Behind the front cover of a robot sit a depth camera and two floor sensors, all working in infrared. They need a window that hides them from people in the room; 800 a year.

The opening is 173 × 61 mm with 15.5 mm corners, in a 3 mm plastic wall that is bulged at a radius of 900 mm and leans back 0.6 degrees. The window's face should continue that surface. There must be no visible fixing.

From the opening's centre, the camera's lenses lie at x = -30, -12, 20 and 34 mm, up to 10 mm across. The sensors' beams cross the window near x = ±74 and 5 mm up, pointing 18 degrees down. The camera's front is 12 mm behind the wall's outer face. The window is wiped with peroxide or hypochlorite, and can be fitted from inside before the cover goes on.

Dark acrylic looks black and lets infrared through. Moulded in a polished tool, it comes out clear and with the wall's curve already in it, which a flat cut pane would not have.

The window is a plug with a flange behind it. The plug fills the opening flush with the cover, with a gap of about 0.7 mm all round for tolerance. The flange is 1.6 mm thick, reaches about 2.5 mm behind the wall and is glued there, with 0.1 mm left for the glue. So it goes in from inside and shows no fixing.

Plug, glue line and flange make 4.7 mm in all, which leaves about 7 mm to the camera. Inner and outer face follow the same curve, so the thickness in front of the lenses is even.

A fine V groove, 0.5 mm deep, runs down the middle. At x = 0 it falls between two lenses.

CAD program (CadQuery, mm):

```python
"""Sensor window, drawn in its place on the robot: the origin is on the floor under the robot's middle, and the window faces -y. The opening's centre is at x = 0, z = 230."""

import math
import cadquery as cq

BASE = (250, 130, 900)
WALL = 3
DRAFT = math.tan(math.radians(0.6))  # upright walls lean this much
BOND = 0.1  # glue line behind panes
BEVEL_Z = 266
BASE_TOP = 292
BEVEL_IN = 20
UPPER_SEAM = (192, 204)
WINDOW = (172, 60, 15, 230)  # a port is (width, height, corner radius, height of its middle)
WINDOW_LINE = 0.7  # flank of the V groove down the middle of the window


def plan(outline, inset=0, z=0):
    """A rounded square with bulged sides, set in from its outline."""
    half, corner, side = (size - inset for size in outline)
    back = side - half
    centre = (math.sqrt(2 * (side - corner) ** 2 - back ** 2) - back) / 2
    a = centre * side / (side - corner)
    b = math.sqrt(side ** 2 - a ** 2) - back
    m = centre + corner * math.sqrt(0.5)  # middle of the corner arc
    sketch = cq.Workplane("XY", origin=(0, 0, z)).moveTo(b, -a)
    for c, s in ((1, 0), (0, 1), (-1, 0), (0, -1)):
        side_mid, knee, corner_mid, end = (
            (c * x - s * y, s * x + c * y) for x, y in ((half, 0), (b, a), (m, m), (a, b))
        )
        sketch = sketch.threePointArc(side_mid, knee).threePointArc(corner_mid, end)
    return sketch.close().val()


def drum(outline, *rows):
    """A solid through rows of (height, inset)."""
    return cq.Workplane(obj=cq.Solid.makeLoft([plan(outline, inset, z) for z, inset in rows], True))


def port(size, y, grow=0, depth=40, draft=0):
    """The prism of a port, from the plane y toward the robot's middle; draft widens it on the way."""
    width, height, radius, z = size
    near, far = (
        cq.Sketch().rect(width + 2 * more, height + 2 * more).vertices().fillet(radius + more)
        for more in (grow, grow + depth * math.tan(math.radians(draft)))
    )
    return (
        cq.Workplane("XZ", origin=(0, y, z))
        .placeSketch(near, far.moved(cq.Location(cq.Vector(0, 0, math.copysign(depth, y)))))
        .loft(ruled=True)
    )


def upper_skin(inset):
    """The upper cover's outside, or a surface that lies inset behind it."""
    foot, knee = UPPER_SEAM[0] - 10, BEVEL_Z - inset * 0.7
    return drum(BASE, (foot, inset - DRAFT * 10), (knee, inset + DRAFT * (knee - UPPER_SEAM[0])), (BASE_TOP - inset, BEVEL_IN + inset * 0.8))


PANE_FLANGE = 1.6


def pane(skin, size, y, lap, wall=WALL):
    """A plug that lies flush in a port, with a flange that is bonded behind the wall."""
    flange = port(size, y, grow=lap).intersect(skin(wall + BOND))
    return (
        port(size, y, grow=-0.25, draft=1)
        .intersect(skin(0))
        .union(flange)
        .cut(skin(wall + BOND + PANE_FLANGE))
    )


face = DRAFT * (WINDOW[3] - UPPER_SEAM[0]) - BASE[0]
groove = (
    cq.Workplane("XY")
    .box(WINDOW_LINE, WINDOW_LINE, WINDOW[1] + 2)
    .rotate((0, 0, 0), (0, 0, 1), 45)
    .rotate((0, 0, 0), (1, 0, 0), -math.degrees(math.atan(DRAFT)))
    .translate((0, face, WINDOW[3]))
)
window = pane(upper_skin, WINDOW, -BASE[0] - 2, 3).cut(groove)

result = window
```
